Hold a bought screwdriver spindle by its cylindrical nose, 32 mm in diameter, at a fixed distance from the slide that feeds it. The slide's face lies 126 mm from the spindle's axis and offers two M6 screws, 24 mm apart across the spindle, that come through from its far side. The spindle pushes along its own axis with up to 50 N, twists with up to 2 N m and must come out for service without a mark on its nose; one goes on each robot, 60 a year, and its mass counts against the arm's 5 kg payload.

A set screw would mark the nose, so the part grips all round: a 32 mm reamed bore, slit on one side and drawn together by an M5 screw. The twist needs only 2 / 0.016 = 125 N of friction at the bore, which one screw gives with ease.

I mill it from 6061 flat bar, 44 mm wide and 16 mm thick. That leaves 6 mm of metal beside the bore, thin enough to close on the nose. The slit is 2 mm wide, and the pinch screw crosses it 24 mm from the bore's centre. It passes one jaw freely and threads into the other.

The push bends the foot with 50 × 0.126 = 6.3 N m, about 3.4 MPa in the 44 by 16 mm section. The two M6 threads lie in the middle of the thickness, 8 mm from the edge it would tip over, so each screw pulls with about 390 N. The part weighs about 270 g.

The part in build123d (millimetres):

```python
"""Spindle clamp."""

import math
from typing import NamedTuple
from build123d import *

PITCH = {2.5: 0.45, 3: 0.5, 4: 0.7, 5: 0.8, 6: 1, 8: 1.25, 10: 1.5, 12: 1.75, 16: 2}
TAP_DRILL = {2.5: 2.05, 3: 2.5, 4: 3.3, 5: 4.2, 6: 5, 8: 6.8, 10: 8.5, 12: 10.2, 16: 14}
CLEAR = {2.5: 2.9, 3: 3.4, 4: 4.5, 5: 5.5, 6: 6.6, 8: 9, 10: 11, 12: 13.5, 16: 17.5}
ADAPTER_H = 25
TOOL_PLATE = (-100, 60, 86, 8)
SLIDE_T = 10
CARRIAGE = (59, 32, 16)
SPINDLE_Z = 185
NOSE_R = 16
CLAMP_H = 16
CLAMP_SLIT = 2
FLIP = Rot(180, 0, 0)
FACING = {"+x": Location(Plane.YZ), "-x": Rot(0, 0, 180) * Location(Plane.YZ), "-y": Rot(90, 0, 0), "+y": Rot(-90, 0, 0), "+z": Location(), "-z": FLIP}


class Holes(NamedTuple):
    """Like holes; the z of each mouth points out of the piece. kind: drill, ream or tap (through); blind (tapped, with a deeper core hole) or socket (blind and reamed)."""
    mouths: list
    d: float
    depth: float
    kind: str = "drill"
    sink: float = 0
    counterbore: tuple = ()
    fine: float = 0  # the pitch of a fine thread

    @property
    def core(self):
        return round(self.d - self.fine + 0.01, 1) if self.fine else TAP_DRILL[self.d]

    def at(self, place):
        return self._replace(mouths=[place * p for p in self.mouths])


def mouths(way, *points):
    return [Pos(*p) * FACING[way] for p in points]


def chamfered(points):
    """A profile's corners (r, z); a third number breaks that corner."""
    out = []
    for before, p, after in zip(points[-1:] + points[:-1], points, points[1:] + points[:1]):
        out += [tuple(p[i] + (q[i] - p[i]) * p[2] / math.dist(p[:2], q[:2]) for i in (0, 1)) for q in (before, after)] if len(p) > 2 else [p]
    return out


def outline(points, plane=Plane.XY):
    """A sketch through corners; a third number rounds that corner."""
    with BuildSketch(plane) as sketch:
        with BuildLine():
            Polyline(*[p[:2] for p in points], close=True)
        make_face()
        for p in (p for p in points if len(p) > 2):
            fillet(sketch.vertices().sort_by_distance((p[0], p[1], 0))[0], p[2])
    return sketch.sketch


def turned(points, rounded=False):
    with BuildPart() as part:
        revolve(outline(points if rounded else chamfered(points), Plane.XZ), Axis.Z)
    return part.part


def prism(sketch, z0, z1):
    with BuildPart() as part:
        extrude(Pos(0, 0, z0) * sketch, z1 - z0, dir=(0, 0, 1))
    return part.part


def block(x, y, z, r=0):
    """A block between pairs of coordinates, its upright edges rounded by r."""
    return prism(outline([(x[i], y[k], r)[:3 if r else 2] for i, k in ((0, 0), (1, 0), (1, 1), (0, 1))]), *z)


def about(size, middle=0):
    return middle - size / 2, middle + size / 2


def cut(*shapes):
    for shape in shapes:
        add(shape, mode=Mode.SUBTRACT)


def drill(patterns):
    for h in patterns.values() if isinstance(patterns, dict) else patterns:
        r = h.d / 2
        mouth, floor = [(r, 0)], [(0, -h.depth)]
        if h.sink:
            mouth = [(h.sink / 2, 0), (r, r - h.sink / 2)]
        if h.counterbore:
            mouth = [(h.counterbore[0] / 2, 0), (h.counterbore[0] / 2, -h.counterbore[1]), (r, -h.counterbore[1])]
        if h.kind == "blind":
            core, deep = h.core / 2, h.depth + 3 * (h.fine or PITCH[h.d])
            floor = [(core, -h.depth), (core, -deep), (0, -deep - 0.6 * core)]
        if h.kind == "socket":
            floor = [(0, -h.depth - 0.6 * r)]
        bit = turned([(0, 0), *mouth, (r, -h.depth), *floor])
        with Locations(*h.mouths):
            cut(bit)


def plate(sketch, z, holes):
    with BuildPart() as part:
        extrude(Pos(0, 0, z[0]) * sketch, z[1] - z[0], dir=(0, 0, 1))
        drill(holes)
    return part.part


CLAMP_REACH = SPINDLE_Z - ADAPTER_H - TOOL_PLATE[3] - CARRIAGE[2] - SLIDE_T


def clamp_outline():
    return outline([(-CLAMP_REACH, -22), (NOSE_R + 20, -22, 6), (NOSE_R + 20, 22, 6), (-CLAMP_REACH, 22)])


def clamp_holes():
    z = CLAMP_H / 2
    return {"plate": Holes(mouths("-x", (-CLAMP_REACH, 12, z), (-CLAMP_REACH, -12, z)), 6, 12, "blind"), "spindle": Holes([Pos(0, 0, CLAMP_H)], 2 * NOSE_R, CLAMP_H, "ream"),
            "pinch": Holes(mouths("+y", (NOSE_R + 8, 22, z)), CLEAR[5], 21), "thread": Holes(mouths("-y", (NOSE_R + 8, -22, z)), 5, 21, "tap")}


with BuildPart() as part:
    add(plate(clamp_outline(), (0, CLAMP_H), clamp_holes()))
    cut(block((0, 50), about(CLAMP_SLIT), (0, CLAMP_H)))

result = part.part
```
